- Base of a feeder that drops 120 mm discs one by one through its middle. It carries all the gears.
- Datum: the disc axis; z from the desk.
- Stands on steel plates at z 144: M3 screws at x −122 and 45, y ±66.5; slots for 4 mm pegs at (−100, ±66.5).
- Ring gear: bore 126.4, 4 thick, underside z 147.3. It is slender and needs backing at each mesh.
- Steel pins, 4 mm: three wheels at radius 75.2, at 0, 150 and 210°; idler at x −81.6; worm wheel at x −101.
- Motor bracket: 3 mm peg holes at x −129.8, y 0 and 13.5; two screws at y 13.5, 6 either side. It sets the worm's centre distance.
- Cover, underside z 167: screws at (68, ±33), (−88, ±62).
- A deck above, at z 169, leans on points at x −133, −70 and 35, y ±66.5; no gear may feel it. The cover ends at x −113, so the deck meets this piece directly at x −133, and through the cover at the rest.
- Load: 16 N of discs, and 20 N at the ring's teeth, 38 at most.
- 3,000 a year, indoors.

Every gear centre is set by this one piece, so it is moulded in PC-ABS, which shrinks little and evenly; acetal shrinks about 2 %, or 3 mm across the wheels, and harder to predict.

The plate is 2.5 mm thick with a rim round it, and discs fall through a 123 mm hole. Round the hole stands a spigot for the ring gear. Five pads, 8 mm wide, back the ring with 0.15 mm of play: one at each wheel, one at the idler and one for the side load. The rest has 0.45 mm, so moulding scatter can't jam it.

The pins are pressed into bosses 8 mm across that reach 6 mm below the plate's face. That length holds them upright against a stack resting to one side of each wheel.

Two pegs moulded with the pin bosses place the motor bracket. Six pillars, over the side plates, carry the deck's load straight through. Pegs underneath set both plates in step.

CAD program (CadQuery, mm):

```python
"""Feeder plate."""

from math import cos, radians, sin, tan
import cadquery as cq

WALL, THIN, RIB = 2.5, 2.0, 1.4
LEAST_DRAFT = 0.6
BOSS_D = 6.0
PILOT_D = 2.3
LEAD_IN = 0.4
SIDES = (1, -1)
HINGE_X = -133
PILLARS_X = (HINGE_X, -70, 35)
PLATE_X = (-242.5, 55)
PLATE_TOP_Z = 144
FLANGE_Y = 66.5
DATUM_X = -100
DATUM_PEG = (4, 3)
PIN_D = 4
PRESS = 0.04
MODULE = 0.8
RING_TEETH, WHEEL_TEETH, IDLER_TEETH, PINION_TEETH, PINION_SHIFT, WORM_WHEEL_TEETH = 168, 20, 36, 12, 0.3, 60
WHEEL_R, WHEEL_ANGLES = MODULE * (RING_TEETH + WHEEL_TEETH) / 2, (0, 150, 210)
IDLER_X = -MODULE * (RING_TEETH + IDLER_TEETH) / 2
CLUSTER_X = IDLER_X - MODULE * ((IDLER_TEETH + PINION_TEETH) / 2 + PINION_SHIFT)
WORM_PITCH_D = 9.6
WORM_X = CLUSTER_X - (MODULE * WORM_WHEEL_TEETH + WORM_PITCH_D) / 2
FEEDER_Z = PLATE_TOP_Z + WALL
WASHER_T = 0.8
GEAR_W = 4
GEAR_Z = FEEDER_Z + WASHER_T
COVER_Z = 169
FEED_PIN_Z = 140.5
DROP_R = 61.5
RING_BORE_R = 63.2
RING_PLAY = 0.45
PAD_PLAY, PAD_W, PAD_ANGLES = 0.15, 8, (*WHEEL_ANGLES, 180, 270)  # a pad of the spigot backs the slender ring at each mesh, and one takes its side load
TIMING_AT, TIMING_D = (10.2, 95), 2  # a jig's pins through plate and wheels set all three at home
FEEDER_REAR_X, FEEDER_HALF, FEEDER_NOSE, COVER_REAR_X = -143, 72.5, (94, 36), -113
FEEDER_SCREWS = [(x, s * FLANGE_Y) for x in (-122, 45) for s in SIDES]
COVER_SCREWS = [(x, s * y) for x, y in ((68, 33), (-88, 62)) for s in SIDES]
FEED_MOTOR_Y = 21
FEED_MOTOR = (24.4, 31)
BRACKET_PEGS_Y, PEG = (0, 13.5), (3, 2.5)  # the first peg stands under the worm and sets its centre distance
BRACKET_SCREWS = [(WORM_X + s * 6, BRACKET_PEGS_Y[1]) for s in SIDES]
PIVOT_BOSS_D = 8


def slope(angle):
    return tan(radians(angle))


def polar(radius, angle, about=(0, 0)):
    return (about[0] + radius * cos(radians(angle)), about[1] + radius * sin(radians(angle)))


def post(points, root, tip, d, draft=LEAST_DRAFT):
    """Round bosses or core pins: d across at the tip, growing toward the root."""
    length = abs(root - tip)
    start, up = cq.Vector(0, 0, tip), cq.Vector(0, 0, 1 if root > tip else -1)
    if draft:
        solid = cq.Solid.makeCone(d / 2, d / 2 + length * slope(draft), length, start, up)
    else:
        solid = cq.Solid.makeCylinder(d / 2, length, start, up)
    return cq.Workplane("XY").pushPoints(points).eachpoint(lambda loc: solid.moved(loc))


def bore(points, mouth, end, d):
    """Straight holes with a lead-in chamfer at the mouth."""
    lead = LEAD_IN if end > mouth else -LEAD_IN
    return post(points, mouth, end, d, 0).add(post(points, mouth, mouth + lead, d, 45))


def peg(points, root, tip, d):
    """Short locating pegs with a lead-in."""
    neck = tip + (LEAD_IN if root > tip else -LEAD_IN)
    return post(points, root, neck, d, 0).add(post(points, neck, tip, d - 2 * LEAD_IN, 45))


def ring(inner, outer, root, tip, draft=LEAST_DRAFT):
    """A round wall with these radii at its tip, thickening toward its root."""
    more = abs(root - tip) * slope(draft)
    return (
        cq.Workplane("XZ")
        .polyline([(inner, tip), (outer, tip), (outer + more, root), (inner - more, root)])
        .close()
        .revolve(360, (0, 0), (0, 1))
    )


WHEELS = [polar(WHEEL_R, a) for a in WHEEL_ANGLES]
FEED_PINS = [*WHEELS, (CLUSTER_X, 0)]
PILLARS = [(x, s * FLANGE_Y) for x in PILLARS_X for s in SIDES]


def feeder_plan(rear_x):
    half = [(rear_x, FEEDER_HALF), (PLATE_X[1], FEEDER_HALF), (PLATE_X[1], 60), (70, 44), FEEDER_NOSE]
    points = [*((x, -y) for x, y in half), *reversed(half)]
    wire = cq.Wire.makePolygon([cq.Vector(x, y, 0) for x, y in points], close=True)
    return wire.fillet2D(3, wire.Vertices())


rim_z, plan = GEAR_Z + GEAR_W, feeder_plan(FEEDER_REAR_X)

# tray with a drafted rim, open at the rear beside the feed motor
plate = cq.Workplane(obj=plan).toPending().extrude(rim_z - PLATE_TOP_Z, taper=1).translate((0, 0, PLATE_TOP_Z))
pocket = (
    cq.Workplane(obj=plan.offset2D(-RIB - 0.2, "arc")[0])
    .toPending()
    .extrude(rim_z - FEEDER_Z, taper=1)
    .rotate((0, 0, 0), (1, 0, 0), 180)
    .translate((0, 0, rim_z))
)
gap = cq.Workplane("XY", origin=(FEEDER_REAR_X - 1, 0, FEEDER_Z)).box(
    4, FEED_MOTOR_Y + FEED_MOTOR[1] + 4, rim_z - FEEDER_Z, centered=False
)
plate = plate.cut(pocket).cut(gap)

# spigot and track of the ring gear
plate = plate.union(ring(DROP_R + 0.1, RING_BORE_R - RING_PLAY, PLATE_TOP_Z + 1, rim_z))
plate = plate.union(ring(DROP_R + 1, RING_BORE_R + 2, PLATE_TOP_Z + 1, GEAR_Z, 0))
more = (rim_z - PLATE_TOP_Z) * slope(LEAST_DRAFT)
pad = (
    cq.Workplane("YZ")
    .polyline([
        (-PAD_W / 2 - more, PLATE_TOP_Z),
        (PAD_W / 2 + more, PLATE_TOP_Z),
        (PAD_W / 2, rim_z),
        (-PAD_W / 2, rim_z),
    ])
    .close()
    .extrude(WHEEL_R)
    .intersect(ring(DROP_R + 0.5, RING_BORE_R - PAD_PLAY, PLATE_TOP_Z + 1, rim_z))
)
for a in PAD_ANGLES:
    plate = plate.union(pad.rotate((0, 0, 0), (0, 0, 1), a))

# bosses, pillars and pegs
pivots = [*FEED_PINS, (IDLER_X, 0)]
rear_pillars = [at for at in PILLARS if at[0] < COVER_REAR_X]
front_pillars = [at for at in PILLARS if at[0] >= COVER_REAR_X]
plate = (
    plate.union(post(pivots, FEEDER_Z, FEED_PIN_Z, PIVOT_BOSS_D))
    .union(post(COVER_SCREWS, FEEDER_Z, COVER_Z - THIN, BOSS_D))
    .union(post(BRACKET_SCREWS, FEEDER_Z, FEEDER_Z - 9, BOSS_D))
    .union(post(rear_pillars, FEEDER_Z, COVER_Z, BOSS_D))
    .union(post(front_pillars, FEEDER_Z, COVER_Z - THIN, BOSS_D))
    .union(peg([(DATUM_X, s * FLANGE_Y) for s in SIDES], PLATE_TOP_Z, PLATE_TOP_Z - DATUM_PEG[1], DATUM_PEG[0]))
    .union(peg([(WORM_X, y) for y in BRACKET_PEGS_Y], FEEDER_Z, FEEDER_Z + PEG[1], PEG[0]))
)

# drop opening, bores, cores and holes
timing = [polar(TIMING_AT[0], a + 180 + TIMING_AT[1], at) for at, a in zip(WHEELS, WHEEL_ANGLES)]
plate = (
    plate.cut(post([(0, 0)], rim_z, PLATE_TOP_Z, 2 * DROP_R, 1))
    .cut(bore(pivots, FEEDER_Z, FEED_PIN_Z, PIN_D - PRESS))
    .cut(bore(COVER_SCREWS, COVER_Z - THIN, COVER_Z - THIN - 9, PILOT_D))
    .cut(bore(BRACKET_SCREWS, FEEDER_Z, FEEDER_Z - 9, PILOT_D))
    .cut(post(COVER_SCREWS, PLATE_TOP_Z, COVER_Z - THIN - 9 - RIB, 3))
    .cut(post(rear_pillars, PLATE_TOP_Z, COVER_Z - THIN, 3))
    .cut(post(front_pillars, PLATE_TOP_Z, COVER_Z - 2 * THIN, 3))
    .cut(post(timing, PLATE_TOP_Z, FEEDER_Z, TIMING_D, 0))
    .cut(post(FEEDER_SCREWS, PLATE_TOP_Z, FEEDER_Z, 3.4, 0))
)

result = plate
```
